The underside of a rotary stage needs a cover that also carries the motor's stator, 76 mm across and 10 mm high, against 0.4 N m of peak torque and the pull of the magnets while it is fitted. From the housing's base face and axis, the opening is 103 mm round with a 36.2 mm wide notch out to x −55 and six 8.6 mm wide recesses, 3.3 mm deep, at M2.5 threads ±33.5/±46 and 3.2 mm guide holes 47.5/−34.5 and −47.5/34.5; where the notch and the recesses meet the round, the corners are rounded to 3.5 mm; the base face must stay free. A rotating encoder ring with an 80 mm bore begins at height 4 mm, a 42.5 mm rotor lip runs in the centre with air blowing out round it, and three 1 mm motor leads leave the stator at x −32, y −15 toward the notch, from a boss 4 mm wide that reaches in to x −29 and stands 1.2 mm below the stator. Make 150 a year for clean rooms.

Two jobs set the shape: holding the stator true, and getting it past strong magnets. The cover is milled from 6061 plate, with outline and stator seat in one set-up, and black anodised.

At 3 mm thick it stays 0.3 mm inside the base face. Only its 102.9 mm round edge locates it; the ears have more play. A rim of 78.8 mm, 2.6 mm high, stands inside the encoder ring with 0.6 mm to spare and leaves a 76.1 mm seat for bonding. The bond is hardly loaded: 0.4 / 0.038 = 10.5 N over some 400 mm² between the chamfers. As the cover goes on or comes off, the bond also holds the stator against the magnets' axial pull; even 100 N would be only 100 / 400 = 0.25 N/mm², little for an epoxy.

Two pressed-in pins guide the cover before the magnets can pull the stator aside, and two M3 threads jack it off again. The leads lie in a groove 4.4 mm wide and 1.3 mm deep, out of the encoder ring's way. The 43.5 mm centre hole leaves 0.5 mm round the lip for the air, and the button heads are sunk.

CAD program (FreeCAD, mm):

```python
"""Bottom cover, the way up it is fitted. Its underside is at z = 0, which lies 0.3 above the housing's base face."""

import math
import FreeCAD as App
import Part
from FreeCAD import Vector

M2_5_CLEAR = 2.9
M3_D = 3
EDGE = 0.3  # broken edges and lead-ins
LEAD_IN = 0.5  # at the mouth of the stator's seat
HOUSING_W = 110
SIDE = HOUSING_W / 2
ROOM_D = 103
NOTCH_W = 36.2  # from the round opening out to the housing's side
YOKE_LIP_D = 42.5
STATOR_D = 76
STATOR_BOND = 0.1  # on diameter
LEAD_Y = -15
COVER_T = 3
COVER_PLAY = 0.1
EAR_PLAY = 0.6
COVER_HOLE_D = YOKE_LIP_D + 1  # the exhaust air leaves through this gap
COVER_SCREWS = [(i * 33.5, j * 46) for i, j in ((1, 1), (-1, 1), (-1, -1), (1, -1))]
GUIDES = [(i * 47.5, -i * 34.5) for i in (1, -1)]  # pins that enter the housing 3 before the stator reaches the magnets
GUIDE_D = 3
GUIDE_SEAT_D = GUIDE_D - 0.02
JACKS = [(i * 43.7, -i * 31.7) for i in (1, -1)]  # M3 threads beside the pins, to jack the cover off against the magnets
EAR_W, EAR_BLEND = 8, 3.5
COVER_RIM_D, COVER_RIM_H = 78.8, 2.6  # locates the stator
LEAD_GROOVE_W, LEAD_GROOVE_DEPTH, LEAD_GROOVE_X = 4.4, 1.3, -29
BUTTON_CBORE_D = 5.2
COVER_CBORE_DEPTH = 1.6


def slot(start, end, width, height):
    """An upright slot-shaped solid between two arc centres."""
    tip = (end - start).normalize() * (width / 2)
    side = Vector(-tip.y, tip.x, 0)
    edges = [
        Part.LineSegment(start - side, end - side).toShape(),
        Part.Arc(end - side, end + tip, end + side).toShape(),
        Part.LineSegment(end + side, start + side).toShape(),
        Part.Arc(start + side, start - tip, start - side).toShape(),
    ]
    return Part.Face(Part.Wire(edges)).extrude(Vector(0, 0, height))


def through_hole(x, y, diameter):
    return Part.makeCylinder(diameter / 2, COVER_T + 2, Vector(x, y, -1))


# a disk, a tongue toward -x and six ears
radius = (ROOM_D - COVER_PLAY) / 2
tongue_l = SIDE - EDGE
tongue_w = NOTCH_W - EAR_PLAY
# the disk's seam is turned into the tongue
disk = Part.makeCylinder(radius, COVER_T).rotated(Vector(0, 0, 0), Vector(0, 0, 1), 180)
tongue = Part.makeBox(tongue_l, tongue_w, COVER_T, Vector(-tongue_l, -tongue_w / 2, 0))
ears = [
    slot(Vector(x * 0.6, y * 0.6, 0), Vector(x, y, 0), EAR_W, COVER_T)
    for x, y in COVER_SCREWS + GUIDES
]
cover = disk.multiFuse([tongue] + ears).removeSplitter()

roots = [
    e for e in cover.Edges
    if abs(e.CenterOfMass.z - COVER_T / 2) < 1e-3
    and abs(math.hypot(e.CenterOfMass.x, e.CenterOfMass.y) - radius) < 1e-3
]
cover = cover.makeFillet(EAR_BLEND + COVER_PLAY / 2, roots)
cover = cover.makeChamfer(EDGE, [e for e in cover.Edges if e.BoundBox.ZMin > COVER_T - 1e-3])

seat_r = (STATOR_D + STATOR_BOND) / 2
rim_top = COVER_T + COVER_RIM_H
rim = Part.makeCylinder(COVER_RIM_D / 2, COVER_RIM_H, Vector(0, 0, COVER_T))
rim = rim.cut(Part.makeCylinder(seat_r, COVER_RIM_H + 2, Vector(0, 0, COVER_T - 1)))
mouth = [
    e for e in rim.Edges
    if isinstance(e.Curve, Part.Circle)
    and abs(e.Curve.Radius - seat_r) < 1e-3
    and abs(e.CenterOfMass.z - rim_top) < 1e-3
]
rim = rim.makeChamfer(LEAD_IN, mouth)
cover = cover.fuse(rim).removeSplitter()

cuts = [through_hole(0, 0, COVER_HOLE_D)]
# groove for the motor leads, through the rim and along the tongue
groove_z = COVER_T - LEAD_GROOVE_DEPTH
cuts.append(slot(
    Vector(-SIDE, LEAD_Y, groove_z),
    Vector(LEAD_GROOVE_X, LEAD_Y, groove_z),
    LEAD_GROOVE_W,
    LEAD_GROOVE_DEPTH + COVER_RIM_H + 1,
))
for x, y in COVER_SCREWS:
    cuts.append(through_hole(x, y, M2_5_CLEAR))
    cuts.append(Part.makeCylinder(BUTTON_CBORE_D / 2, COVER_CBORE_DEPTH + 1, Vector(x, y, -1)))
for x, y in GUIDES:
    cuts.append(through_hole(x, y, GUIDE_SEAT_D))
for x, y in JACKS:
    cuts.append(through_hole(x, y, M3_D))
for tool in cuts:
    cover = cover.cut(tool)

result = cover.removeSplitter()
Part.show(result)
```
